A robot's shoulder is a hollow cast boss with a reducer at its inner end and a servo motor outside. This part mounts the motor and keeps the reducer's grease out of the hollow. Depths are from the boss's outer face.

- Boss: 144 mm inside and about 167 outside. Eight M5 threads on 156 mm, the first 22.5° from a 4 mm pin that stands 5 mm proud at 78 mm radius.
- A web from 36 to 48 mm deep has a 60 mm bore on the same axis. The reducer starts behind it.
- Motor: 3.9 kg, its flange face 12 mm outside the boss. Pilot 70 mm in diameter and 3 high, four M6 screws on 90 mm at 45° to the pin.
- A 32 mm shaft hub turns on the axis, in grease.
- A sheet guard takes four M4 screws at ±52 mm along the pin's line and ±25 across it.
- Torque up to 10 N m.
- 300 a year.

If the seal sat at the rim, the whole hollow would fill with grease, nearly half a litre more. So the plate has a long nose that reaches into the web's bore and seals there, and the hollow stays dry.

It is turned from 6061-T6 bar. The disc is 166 mm in diameter and 12 thick, which sets the motor's distance. The nose is 59.96 mm in diameter and 46 long. It enters the web by 10 mm and stops 2 mm short of the reducer. Because it fits the bore closely it also centres the motor on the reducer. A groove of 56 mm floor diameter, near its tip, takes a 2.5 mm O-ring.

The 36 mm bore clears the turning hub by 2 mm. Outside, a 70 mm recess 4 deep takes the motor's pilot, and a face groove round it takes a second O-ring. The 4.1 mm pin hole only finds the angle, since the nose already centres the plate.

CAD program (build123d, mm):

```python
"""J2 motor plate."""

import math
from types import SimpleNamespace as Sizes
from typing import NamedTuple
from build123d import *

PITCH = {3: 0.5, 4: 0.7, 5: 0.8, 6: 1.0, 8: 1.25, 25: 1.5, 32: 1.5}
CLEARANCE = {3: 3.4, 4: 4.5, 5: 5.5, 6: 6.6, 8: 9}
COUNTERBORE = {3: 6, 4: 8, 5: 9.5, 6: 11, 8: 14}
DRILL_POINT = 118
REAMED_MOUTH = 0.3  # the lead-in of a reamed hole


class Holes(NamedTuple):
    """A pattern of like holes in a face whose z points out of the metal."""

    face: Plane
    points: list
    d: float
    depth: float
    kind: str = "drill"  # or "tap", "ream"
    through: bool = True
    counterbore: tuple = ()  # diameter, depth

    @property
    def core(self):
        """The drill's diameter."""
        if self.kind == "ream":
            return round(self.d - (0.2 if self.d <= 13 else 0.5), 1)
        return round(self.d - PITCH[self.d] + 0.01, 1) if self.kind == "tap" else self.d

    @property
    def drilled(self):
        """The depth of the drill's full diameter."""
        return self.depth + (3 * PITCH[self.d] if self.kind == "tap" and not self.through else 0)


class Round(NamedTuple):
    """A turned shape along z. Each step is (diameter, the z at which it ends); the first begins at start."""

    start: float
    outside: list
    inside: list = ()
    edge: float = 0.5
    grooves: list = ()  # diameter, from, to

    @property
    def end(self):
        return self.outside[-1][1]

    @property
    def volume(self):
        solid = lambda steps: sum(math.pi * d * d / 4 * (z - z0) for (d, z), z0 in zip(steps, [self.start] + [z for _, z in steps]))
        return solid(self.outside) - solid(self.inside)


def tapped(face, points, d, depth, through=False):
    return Holes(face, points, d, depth, "tap", through)


def cleared(face, points, screw, depth, sunk=0):
    return Holes(face, points, CLEARANCE[screw], depth, counterbore=(COUNTERBORE[screw], sunk) if sunk else ())


def polar(radius, angle):
    return radius * math.cos(math.radians(angle)), radius * math.sin(math.radians(angle))


def circle(diameter, count, first=0):
    return [polar(diameter / 2, first + 360 * k / count) for k in range(count)]


def grid(xs, ys):
    return [(x, y) for y in ys for x in xs]


def both(size):
    return -size, size


def facing_z(z, sign=1, x=0, y=0):
    return Plane((x, y, z), x_dir=(1, 0, 0), z_dir=(0, 0, sign))


SLIP = 0.04
DOWEL = {
    "J1": (53, 6, 16, "Turret"), "J2": (40, 6, 16, "Upper arm"), "J3": (28, 6, 16, "Upper arm"), "J4": (24, 4, 10, "Neck"), "J5": (18, 4, 10, "Wrist body"), "J6": (14, 4, 10, "Tool flange"),
    "J1 case": (83, 6, 16, "Base"), "J2 case": (66, 6, 16, "Turret"), "J3 case": (50.5, 4, 10, "Elbow housing"), "J4 case": (41, 3, 10, "Elbow housing"), "J5 case": (32, 3, 10, "Forearm"), "J6 case": (32, 3, 10, "Wrist body"),
    "J1 plate": (-104, 4, 10, "Base"), "J2 plate": (-78, 4, 10, "Turret"), "J3 plate": (-50.5, 4, 10, "Elbow housing"),
    "Neck": (35, 3, 10, "Neck"), "Cartridge": (20.5, 3, 10, "Wrist body"), "Nose ring": (-32, 3, 10, "Nose ring"),
}
FREE_DOWEL = 0.1  # the play of a dowel that only finds the screw holes


def dowel_hole(face, name, play=0.0):
    at, d, length, _ = DOWEL[name]
    return Holes(face, [(at, 0)], round(d + play, 2), length / 2 + 0.5, "drill" if play == FREE_DOWEL else "ream", False)


class Servo(NamedTuple):
    """An AC servo with brake and absolute encoder; its shaft points along +z from the flange at z = 0."""

    name: str
    square: float
    flange: float
    pilot: float
    bolt_circle: float
    screw: int
    shaft: float
    shaft_length: float
    key: tuple  # width, the keyway's reach from the axis
    end_screw: int
    lengths: tuple  # stator, brake, encoder
    grams: int
    oil_seal: tuple = ()  # outside, width; where the shaft stands in grease


FACE_SEAL = Sizes(cord=2, width=2.7, depth=1.5, over_pilot=3)  # an O-ring in a step or groove, squeezed by a quarter


def motor_seal(servo):
    """The middle diameter of the groove under a motor's flange."""
    return servo.pilot + FACE_SEAL.over_pilot + FACE_SEAL.cord


SERVO = {
    name: Servo(f"AC servo motor {rating}, 230 V, 3000 rpm (5000 max), 24 V brake, 17-bit absolute encoder, thermal protector" + ", shaft oil seal" * (name in ("J1", "J2", "J3")), *sizes)
    for name, rating, sizes in [
        ("J1", "750 W 2.39 N m", (80, 8, 70, 90, 6, 19, 35, (6, 12.3), 5, (80, 32, 22), 2900, (35, 7))),
        ("J2", "1000 W 3.18 N m", (80, 8, 70, 90, 6, 19, 35, (6, 12.3), 5, (118, 40, 30), 3900, (35, 7))),
        ("J3", "400 W 1.27 N m", (60, 7, 50, 70, 5, 14, 30, (5, 9.3), 4, (54, 34, 30), 1600, (28, 7))),
        ("J4", "200 W 0.64 N m", (60, 7, 50, 70, 5, 14, 30, (5, 9.3), 4, (84, 44, 37), 1500)),
        ("Wrist", "100 W 0.32 N m", (40, 4, 30, 46, 3, 8, 25, (3, 5.4), 3, (55, 28, 21), 650)),
    ]
}
SHOULDER = Sizes(
    radius=85, near=-60, far=50, front_foot=-151, rear_foot=140, rear_knee=40, wall=10, pocket_floor=-48, blend=[(31, 10), (35, 3.5), (43, -3)],
    seat=146, web=(2, 14), web_bore=60, motor_seat=144, tunnel=(56, 16), tunnel_level=42.5, tunnel_flare=6.5,
    eye_height=90, eye_radius=10, eye_thickness=9, eye_hole=6,
)
J2_PLATE_BOLTS = circle(156, 8, 22.5)
J2_NOSE = SHOULDER.web[0] + 2 - SHOULDER.far
J2_PLATE = Round(J2_NOSE, [(SHOULDER.web_bore - SLIP, 0), (166, 12)], [(36, 8), (SERVO["J2"].pilot, 12)], 0.5, [(56, J2_NOSE + 2.5, J2_NOSE + 5.8)])
MOTOR_COVER = Sizes(half=42, drop=34, length=200, thickness=1.5, bend=1.5, gap=0.5, foot=60, screws=grid(both(52), both(25)))
J2_PLATE_HOLES = Sizes(
    cover=tapped(facing_z(J2_PLATE.end), MOTOR_COVER.screws, 4, 7.5),
    rim=cleared(facing_z(J2_PLATE.end), J2_PLATE_BOLTS, 5, J2_PLATE.end),
    motor=tapped(facing_z(J2_PLATE.end), circle(SERVO["J2"].bolt_circle, 4, 45), 6, 10),
    dowel=dowel_hole(facing_z(0, -1), "J2 plate", FREE_DOWEL),
)


def outline(corners, radius=0):
    """A sketch through corners (x, y) or (x, y, radius)."""
    with BuildSketch() as sketch:
        points = [c[:2] for c in corners]
        turning = sum(a[0] * b[1] - a[1] * b[0] for a, b in zip(points, points[1:] + points[:1]))
        Polygon(*(points if turning > 0 else points[::-1]), align=None)
        for corner in corners:
            if r := corner[2] if len(corner) > 2 else radius:
                fillet(sketch.vertices().sort_by_distance((*corner[:2], 0))[0], r)
    return sketch.sketch


def oblong(x0, x1, y0, y1, radius=0):
    return outline([(x0, y0), (x1, y0), (x1, y1), (x0, y1)], radius)


def contour(shape, inner=False):
    """The outer or inner line of a Round as (radius, z), with a chamfer on each edge that stands out; a slight step is a ramp."""
    steps, sign = (shape.inside or [(0, shape.end)], -1) if inner else (shape.outside, 1)
    points, z0 = [], shape.start
    for k, (d, z1) in enumerate(steps):
        for z, way, other in ((z0, 1, k - 1), (z1, -1, k + 1)):
            rise = sign * (d - steps[other][0]) / 2 if 0 <= other < len(steps) else 4 * shape.edge
            c = min(shape.edge, rise / 2, (z1 - z0) / 3) if d and rise > 0.2 else 0
            ramp = 2 * shape.edge if 0 < rise <= 0.2 else 0
            points += [(d / 2 - sign * c, z), (d / 2, z + way * c)][::way] if c else [(d / 2, z + way * ramp)]
        z0 = z1
    return points


def turn(shape, mode=Mode.ADD):
    """Feature: revolves a Round and cuts its grooves."""
    revolve(Plane.XZ * outline(contour(shape) + contour(shape, True)[::-1]), Axis.Z, mode=mode)
    for d, z0, z1 in shape.grooves:
        revolve(Plane.XZ * oblong(d / 2, d / 2 + 5, z0, z1), Axis.Z, mode=Mode.SUBTRACT)


def face_groove(face, diameter, seal):
    """Feature: a groove for an O-ring in a face."""
    section = oblong((diameter - seal.width) / 2, (diameter + seal.width) / 2, -seal.depth, 1)
    revolve(face.location * (Plane.XZ * section), Axis(face.origin, face.z_dir), mode=Mode.SUBTRACT)


def hole_shape(holes):
    """What one hole takes out. A thread is plain at its major diameter; a blind hole ends in the drill's point."""
    wide, sunk = holes.counterbore or (holes.d, 0)
    points = [(0, 0.3), (wide / 2, 0.3)] + ([(wide / 2, -sunk), (holes.d / 2, -sunk)] if sunk else [])
    if holes.kind == "ream":
        points[1:] = [(wide / 2 + REAMED_MOUTH + 0.3, 0.3), (wide / 2, -REAMED_MOUTH)]
    if holes.through:
        points += [(holes.d / 2, -holes.depth - 0.3), (0, -holes.depth - 0.3)]
    else:
        points += [(holes.d / 2, -holes.depth)]
        if holes.kind != "drill":
            points += [(holes.core / 2, -holes.depth)]
        if holes.kind == "tap":
            points += [(holes.core / 2, -holes.drilled)]
        points += [(0, -holes.drilled - holes.core / 2 / math.tan(math.radians(DRILL_POINT / 2)))]
    return Solid.revolve(Face(Wire.make_polygon([(r, 0, z) for r, z in points])), 360, Axis.Z)


def drill(*patterns):
    """Feature: cuts patterns of holes."""
    tools = [(holes, hole_shape(holes)) for holes in patterns]
    add([tool.moved(holes.face.location * Pos(*point)) for holes, tool in tools for point in holes.points], mode=Mode.SUBTRACT)


shape = J2_PLATE
holes = J2_PLATE_HOLES
servo = SERVO["J2"]

with BuildPart() as plate:
    turn(shape)
    face_groove(facing_z(shape.end), motor_seal(servo), FACE_SEAL)
    drill(*vars(holes).values())

result = plate.part
```
